- Job: the red reflector in each bar of a road-warning triangle. It sends headlamp light back to the driver, from head-on to 40° aside.
- Datum: centre of the bar, on the floor of its tray.
- The black ABS tray has a round-ended recess 427 × 33 mm and 4 mm deep, with 12 mm posts at x = ±197.
- Welding ridges, 0.3 mm high, run on the floor 15.6 mm either side of the centreline and round the ends, and at 6.9 mm radius round each post. The joint must keep water out.
- At mid-length both walls have a recess 9 mm long and 0.4 mm deep.
- The reflecting strip must be at least 25 mm wide.
- Two of the three bars stand at 60° to the road.
- 600,000 a year.

Light has to go back the way it came, so the rear carries cube corners: three faces square to each other that reflect totally against dry air. Transparent red acrylic suits this and is injection-moulded, with the cubes formed by an insert and their axes near the pull.

The cubes are 2.2 mm across and their tips stop 0.25 mm above the foot. The two lengthwise halves are canted 6° in opposite directions, which reaches 30° aside in the sloping bars. Six 27 mm patches of upright cubes, turned a quarter turn, reach 40° in all three bars. Head-on light meets each face at 51° or more; acrylic needs 42°.

In the level bar, light from aside runs along the strip, and from about 17° it leaks out through a face of each canted cube. Patches canted 12° across the bar would leak there from 12°, and that bar would go dark long before 40°. An upright cube looks the same after a third of a turn, and the bars lie at 60° to each other, so the turned patches work alike in every bar and one lens serves all three. One half of each patch returns light from the left, the other from the right: up to 40° aside, that light meets each face at 45° or more.

The price is brightness. At 40° only about a third of the light on that half meets all three faces of a cube, and the rest of the strip is dark; in the level bar the patches work alone from 17°. Two kinds of lens, with their patches canted to suit, would return about twice as much at 40°, but need a second cube insert and can be mixed up in assembly. They are the way out if the sample is too dim.

A 1.2 mm skirt round the edge and both holes stands on the welding ridges and leaves a 30 mm strip. The outline is 426.4 × 32.4 mm, which gives 0.3 mm of play. The 3.5 mm height ends 0.5 mm below the tray's rim once welded. The 8 mm gate belongs at mid-length, where the wall is recessed. Brightness at 40° needs a moulded sample.

The model, in FreeCAD:

```python
"""Lens."""

import FreeCAD as App
import Part
from FreeCAD import Vector
from math import atan, ceil, cos, degrees, radians, sin, sqrt, tan

SPAN = 394  # pivot to pivot
BAR_W = 36
RIM = 1.5
DRAFT = 1
BOSS_D = 12  # the tray's post at each pivot; passes through the lens
PIVOTS = [(-SPAN / 2, 0), (SPAN / 2, 0)]
LENS_PLAY = 0.3
LENS_W = BAR_W - 2 * (RIM + LENS_PLAY)
LENS_HOLE = BOSS_D + 2 * LENS_PLAY
LENS_T, LENS_WALL = 3.5, 1.2
SKIRT = 1.2
CELL = 2.2  # cube corners: across the flats of their hexagons
CELL_AIR = 0.25  # behind their tips
CELL_TILT = degrees(atan(1 / sqrt(2)))  # stands a cube on its corner
CELL_TOP = LENS_T - LENS_WALL / 2  # the cubes end inside the lens wall
FIELD_CANT = 6  # of the cubes, across the bar: in a sloping bar they return light from 30 degrees aside
PATCH_CANT, PATCH_TURN = 0, 90  # upright cubes, turned to face along the bar: in every bar they return light from 40 degrees aside
MITRE = 30  # the field of cubes ends aslant through each pivot
PATCH_D, PATCH_PITCH, PATCH_STEPS = 27, 49, (-3, -2, -1, 1, 2, 3)
PATCHES = [(k * PATCH_PITCH, 0) for k in PATCH_STEPS]
PATCH_DEPTH, PATCH_BEVEL = 0.2, 45  # the fine line round each patch
MARK_D, MARK_X, MARK_Y = 6, SPAN / 2 - 11, 10  # round mark in each plain corner


def prism(corners, direction):
    """A polygon extruded along a direction."""
    return Part.Face(Part.makePolygon(corners + corners[:1])).extrude(direction)


def slot(width, height):
    """A round-ended bar from pivot to pivot, narrowing upward by the draft."""
    low, high = width / 2, width / 2 - height * tan(radians(DRAFT))
    section = [(-low, 0), (low, 0), (high, height), (-high, height)]
    bar = prism([Vector(-SPAN / 2, y, z) for y, z in section], Vector(SPAN, 0, 0))
    ends = [
        Part.makeCone(low, high, height, Vector(x, y, 0), Vector(0, 0, 1), 180).rotated(
            Vector(x, y, 0), Vector(0, 0, 1), angle
        )
        for (x, y), angle in zip(PIVOTS, (90, -90))
    ]
    return bar.multiFuse(ends).removeSplitter()


def posts(radius, height):
    """A round post at each pivot, widening upward by the draft."""
    return [
        Part.makeCone(radius, radius + height * tan(radians(DRAFT)), height, Vector(x, y, 0)) for x, y in PIVOTS
    ]


def cubes(zone, cant):
    """Cube corners, row by row, over the half of a zone that lies toward +y."""
    tilt, reach = radians(CELL_TILT - cant), zone.BoundBox
    pitch, teeth = CELL / 2 / sin(tilt), 2 * ceil(reach.XMax / CELL + 1)
    zigzag = [(k * CELL / 2, k % 2 * CELL / 2) for k in range(-teeth, teeth + 1)]
    outline = zigzag + [(teeth * CELL / 2, 2 * CELL), (-teeth * CELL / 2, 2 * CELL)]
    depth = pitch * cos(tilt)
    row = prism(
        [Vector(x, y * sin(tilt), CELL_AIR + y * cos(tilt)) for x, y in outline],
        Vector(0, -depth * cos(tilt), depth * sin(tilt)),
    )
    first, *others = [
        row.translated(Vector(k % 2 * CELL / 2, k * pitch, 0)) for k in range(ceil(reach.YMax / pitch) + 1)
    ]
    half = zone.common(Part.makeBox(2 * SPAN, BAR_W, 2 * LENS_T, Vector(-SPAN, 0, -LENS_T)))
    return half.common(first.multiFuse(others))


def turned(body, angle):
    """A body turned about the lens's upright axis."""
    return body.rotated(Vector(0, 0, 0), Vector(0, 0, 1), angle)


mitre_run = LENS_W / tan(radians(MITRE))
trapezoid = [
    Vector(-(SPAN + mitre_run) / 2, -LENS_W / 2, 0),
    Vector((SPAN + mitre_run) / 2, -LENS_W / 2, 0),
    Vector((SPAN - mitre_run) / 2, LENS_W / 2, 0),
    Vector(-(SPAN - mitre_run) / 2, LENS_W / 2, 0),
]
field = (
    slot(LENS_W - SKIRT, CELL_TOP)
    .common(prism(trapezoid, Vector(0, 0, CELL_TOP)))
    .cut(posts((LENS_HOLE + SKIRT) / 2, CELL_TOP))
    .cut([Part.makeCylinder(PATCH_D / 2, CELL_TOP, Vector(x, y, 0)) for x, y in PATCHES])
)

# The cubes of the two lengthwise halves face opposite ways, and so do those of each patch's left and right halves.
patch, halves = cubes(Part.makeCylinder(PATCH_D / 2, CELL_TOP), PATCH_CANT), (0, 180)
prisms = []
for half in halves:
    prisms.append(turned(cubes(turned(field, half), FIELD_CANT), half))
for x, y in PATCHES:
    for half in halves:
        prisms.append(turned(patch, half + PATCH_TURN).translated(Vector(x, y, 0)))

cavity = slot(LENS_W - 2 * SKIRT, LENS_T - LENS_WALL).cut(posts(LENS_HOLE / 2 + SKIRT, LENS_T - LENS_WALL))
holes = posts(LENS_HOLE / 2, LENS_T)
rounds = [(x, y, PATCH_D / 2) for x, y in PATCHES]
rounds += [(-MARK_X, MARK_Y, MARK_D / 2), (MARK_X, MARK_Y, MARK_D / 2)]
recesses = [
    Part.makeCone(
        radius - PATCH_DEPTH * tan(radians(PATCH_BEVEL)), radius, PATCH_DEPTH, Vector(x, y, LENS_T - PATCH_DEPTH)
    )
    for x, y, radius in rounds
]
lens = slot(LENS_W, LENS_T).cut(cavity).cut(holes).cut(recesses).multiFuse(prisms).removeSplitter()

result = lens
Part.show(result)
```
